- Closes the front of a patrol drone's body and comes off forwards for battery changes.
- Datum: x from the centre plane, y aft, z up from the ground.
- Body mouth at y 122: 212 mm wide, z 146 to 355.
- A ring inside the mouth lies 1.7 mm under the outer surface. It has M3 inserts at y 111, z 186 and 322, on both sides.
- Two fixed landing-gear pads, 14 wide and 24 long, rise through the underside at x ±55, y 110. The gear's bow is bolted under them: a flat bar across the body, from y 98 to 122, with its top at z 145.5.
- A clear dome, 144 mm across, is centred at y 28, z 182. It faces 15° ahead of straight down, with its flat rim 4 mm below centre.
- Behind the dome sits a camera with two 14 mm lenses on the centre plane, 12 mm ahead of the dome's axis and 14 mm behind it. One lens is its laser rangefinder's. The camera is bonded to the cone and comes off with it; its lead unplugs at the mouth.
- Air pressure 324 Pa; −10 to 40 °C, dry.
- 100 a year; tooling must stay cheap.

The cone must match the body's mouth, carry the dome and slide off past two fixed pads.

- **Process:** at 100 a year, ABS formed over one raised tool avoids an injection mould. The tool shapes the inside face, which has to fit the ring.
- **Wall:** 1.5 mm. Even over the whole mouth, 324 Pa × 0.041 m² is only 13 N, shared by four screws.
- **Rim:** it stops at y 121.6, leaving a 0.4 mm seam.
- **Pad openings:** they are 30 mm across and break through the rim. The gap there is 19 mm, so the 14 mm pads pass as the cone moves forwards. The rim clears the bow below it by 0.5 mm.
- **Dome seat:** a tilted flat with a sloping step behind it. The recess runs out forwards; a closed pocket would lock the cone on its tool. The outer edge of the step is rounded to 3.5 mm. On both sides, from about 10 to 40° ahead of the dome's middle, the skin alone would end the flat at a radius of 70.1 mm, and the dome's rim would overhang it by up to 1.8 mm. A small lip carries the flat out to 73 mm there, 1.1 mm past the rim. The lip is formed with the wall, and widens aft, so it doesn't hold the cone on its tool. Bond the dome with a gap-filling adhesive, as forming rounds the flat's edge a little.
- **Lens holes:** two of 15 mm, clear of the 14 mm lenses.

The part in build123d (millimetres):

```python
"""Nose cone."""

import math
from bisect import bisect
from functools import cache
from build123d import *

SIDES = (1, -1)  # port, starboard
SEAM = 0.4  # gap round a cover
M3_CLEAR = 3.4
WAIST = 215
POD = (
    (-76, 0, 226, 226, 226, 2.2, 2.2),
    (-71, 21, 210, 243, 226, 2.3, 2.3),
    (-58, 39, 198, 259, 225, 2.4, 2.5),
    (-26, 63, 182, 286, 222, 2.7, 2.9),
    (24, 87, 165, 320, 218, 3.2, 3.6),
    (74, 101, 153, 343, 216, 3.8, 4.0),
    (122, 106, 146, 355, WAIST, 4.4, 4.3),
    (230, 108, 137, 364, WAIST, 4.8, 4.4),
    (330, 108, 130, 361, WAIST, 5.0, 4.4),
    (480, 108, 120, 349, WAIST, 5.0, 4.0),
    (640, 107, 111, 333, WAIST, 5.0, 3.6),
    (780, 101, 107, 314, WAIST, 4.4, 3.2),
    (920, 86, 112, 292, WAIST, 3.6, 2.9),
    (1060, 61, 138, 265, WAIST, 2.9, 2.6),
    (1180, 36, 175, 242, WAIST, 2.4, 2.4),
    (1240, 19, 198, 229, WAIST, 2.2, 2.2),
    (1262, 0, WAIST, WAIST, WAIST, 2.1, 2.1),
)
POD_WALL = 1.5
DRAFT = 1.8
NOSE_SEAM = 122
NOSE_SCREW_Y, NOSE_SCREWS = 111, (186, 322)
DOME_D = 144
DOME_CUT = 4
DOME_AT = (0, 28, 182)
DOME_TILT = -15
DOME_SLOPE, DOME_RUN_OUT, DOME_GAP, NOSE_PORTS = 30, 20, 1.5, ((0, -12), (0, 14))
DOME_LAND = 1  # the flat's least reach past the dome
BOW_Y = 110
BOW_Z = 143
BOW_BOLT_X = 55
BOW_NUT_Z = 157
BOW_WAY = 30
ADD, CUT, KEEP = Mode.ADD, Mode.SUBTRACT, Mode.INTERSECT


def rod(d, z0, z1, mode=ADD):
    """A cylinder from z0 to z1 at each current location."""
    with Locations((0, 0, (z0 + z1) / 2)):
        Cylinder(d / 2, abs(z1 - z0), mode=mode)


def block(x0, x1, y0, y1, z0, z1, mode=ADD):
    with Locations(((x0 + x1) / 2, (y0 + y1) / 2, (z0 + z1) / 2)):
        Box(abs(x1 - x0), abs(y1 - y0), abs(z1 - z0), mode=mode)


def spread(rows, y):
    """Stations as angles from tip to tip, so that both ends close round."""
    return math.acos(min(1, max(-1, 1 - 2 * (y - rows[0][0]) / (rows[-1][0] - rows[0][0]))))


@cache
def row_at(rows, y):
    """The row at station y, on curves that pass through the given rows and never overshoot them."""
    keys = [spread(rows, r[0]) for r in rows]
    steps = [b - a for a, b in zip(keys, keys[1:])]
    rates = [[(v - u) / h for u, v in zip(a[1:], b[1:])] for a, b, h in zip(rows, rows[1:], steps)]
    slopes = [rates[0], *([2 * p * q / (p + q) if p * q > 0 else 0 for p, q in zip(a, b)] for a, b in zip(rates, rates[1:])), rates[-1]]
    k = min(bisect(keys, spread(rows, y)) - 1, len(steps) - 1)
    h = steps[k]
    t = (spread(rows, y) - keys[k]) / h
    return [(1 + 2 * t) * (1 - t) ** 2 * a + t * (1 - t) ** 2 * h * p + t * t * (3 - 2 * t) * b + t * t * (t - 1) * h * q for a, b, p, q in zip(rows[k][1:], rows[k + 1][1:], slopes[k], slopes[k + 1])]


def skin_point(rows, y, turn):
    """The point of the skin at station y, turn degrees round from the port waist. It has draft up and down from the waist."""
    half, low, high, waist, n_low, n_high = row_at(rows, y)
    c, s = math.cos(math.radians(turn)), math.sin(math.radians(turn))
    depth, n = (high - waist, n_high) if s > 0 else (waist - low, n_low)
    reach = (abs(c) ** n + abs(s) ** n) ** (-1 / n)
    lean = math.tan(math.radians(DRAFT)) * reach
    half, depth = (half - lean * abs(s) * depth, depth) if rows is POD else (half, depth - lean * abs(c) * half)
    return Vector(half * reach * c, y, waist + depth * reach * s)


def skin_normal(rows, y, turn):
    along = skin_point(rows, y + 0.05, turn) - skin_point(rows, y - 0.05, turn)
    return along.cross(skin_point(rows, y, turn + 0.5) - skin_point(rows, y, turn - 0.5)).normalized()


def hoop(rows, y, wall, flat=False, count=40):
    """The closed outline at station y, wall inside the skin."""
    points = [skin_point(rows, y, a) - skin_normal(rows, y, a) * wall for a in (360 * k / count - 135 for k in range(count))]
    if flat:
        level = sum(p.Y for p in points) / count
        points = [Vector(p.X, level, p.Z) for p in points]
    return Wire([Edge.make_spline(points, periodic=True, parameters=list(range(count + 1)))])


@cache
def body(rows, wall=0.0, count=44):
    """The smooth solid through the rows, or the room inside a wall."""
    ys = [rows[0][0] + (rows[-1][0] - rows[0][0]) * (1 - math.cos(0.03 + (math.pi - 0.06) * k / count)) / 2 for k in range(count + 1)]
    return Solid.make_loft([hoop(rows, y, wall, flat=y in (ys[0], ys[-1])) for y in ys])


def pod_turn(y, test, low, high):
    """The angle round the pod, between low and high, at which test turns true."""
    for _ in range(30):
        middle = (low + high) / 2
        low, high = (low, middle) if test(skin_point(POD, y, middle)) else (middle, high)
    return low


def station(y, turn, side, free):
    """A plane on the pod's skin: z out of it, x toward the free edge of the rim behind it."""
    turn = turn if side > 0 else 180 - turn
    normal, free = skin_normal(POD, y, turn), Vector(free)
    return Plane(skin_point(POD, y, turn), free - normal * free.dot(normal), normal)


def side_stations(places, free):
    return [station(y, pod_turn(y, lambda p: p.Z > z, -90, 90), s, free) for s in SIDES for y, z in places]


DOME = Location(DOME_AT, (DOME_TILT, 0, 0))
NOSE_STATIONS = side_stations([(NOSE_SCREW_Y, z) for z in NOSE_SCREWS], (0, -1, 0))
BOW_PLACES = [Pos(s * BOW_BOLT_X, BOW_Y, BOW_NUT_Z) for s in SIDES]


def dome_seat(wall=0):
    """The flat under the nose that the dome is bonded to. The round step behind it slopes, and runs out forward in two tangents"""

    def outline(r, z):
        (x, y), (u, v) = ((d * math.cos(math.radians(a)), d * math.sin(math.radians(a))) for d, a in ((r, DOME_RUN_OUT), (220, DOME_RUN_OUT - 90)))
        arc = Edge.make_three_point_arc((x, y, z), (0, r, z), (-x, y, z))
        return Wire([arc, *Wire.make_polygon([(-x, y, z), (-x - u, y + v, z), (x + u, y + v, z), (x, y, z)], close=False).edges()])

    r, z = DOME_D / 2 + DOME_GAP + wall * math.tan(math.radians(45 - DOME_SLOPE / 2)), wall - DOME_CUT
    return DOME * Solid.make_loft([outline(r, z), outline(r + 40 * math.tan(math.radians(DOME_SLOPE)), z - 40)], ruled=True)


def nose_body(wall, end):
    """The nose, or the room inside its wall. The edge between the dome's step and the belly is rounded."""

    def on_step(edge):
        p = (DOME.inverse() * Pos(edge @ 0.5)).position
        return p.Z < wall - DOME_CUT - 0.3 and math.hypot(p.X, p.Y) < DOME_D / 2 + 12

    with BuildPart() as nose:
        add(body(POD, wall))
        block(-120, 120, -100, end, 100, 400, KEEP)
        add(dome_seat(wall), mode=CUT)
        fillet(nose.edges().filter_by(GeomType.BSPLINE).filter_by(on_step), 3.5 - wall)
        with Locations(DOME):  # a lip on each side, where the skin alone would end the flat short of the dome's rim
            rod(DOME_D + 2 * (DOME_LAND - wall), wall - DOME_CUT, 4)
    return nose.part


def nose_room():
    return nose_body(POD_WALL, NOSE_SEAM + 5)


with BuildPart() as cone:
    add(nose_body(0, NOSE_SEAM - SEAM))
    add(nose_room(), mode=CUT)
    with Locations(*BOW_PLACES):  # ways for the bow's pads, open to the rim
        rod(BOW_WAY, BOW_Z - BOW_NUT_Z, 4, CUT)
    with Locations(*NOSE_STATIONS):
        rod(M3_CLEAR, -4, 1, CUT)
    with Locations(DOME), Locations(*NOSE_PORTS):  # for camera and rangefinder
        rod(15, -10, 5, CUT)

result = cone.part
```
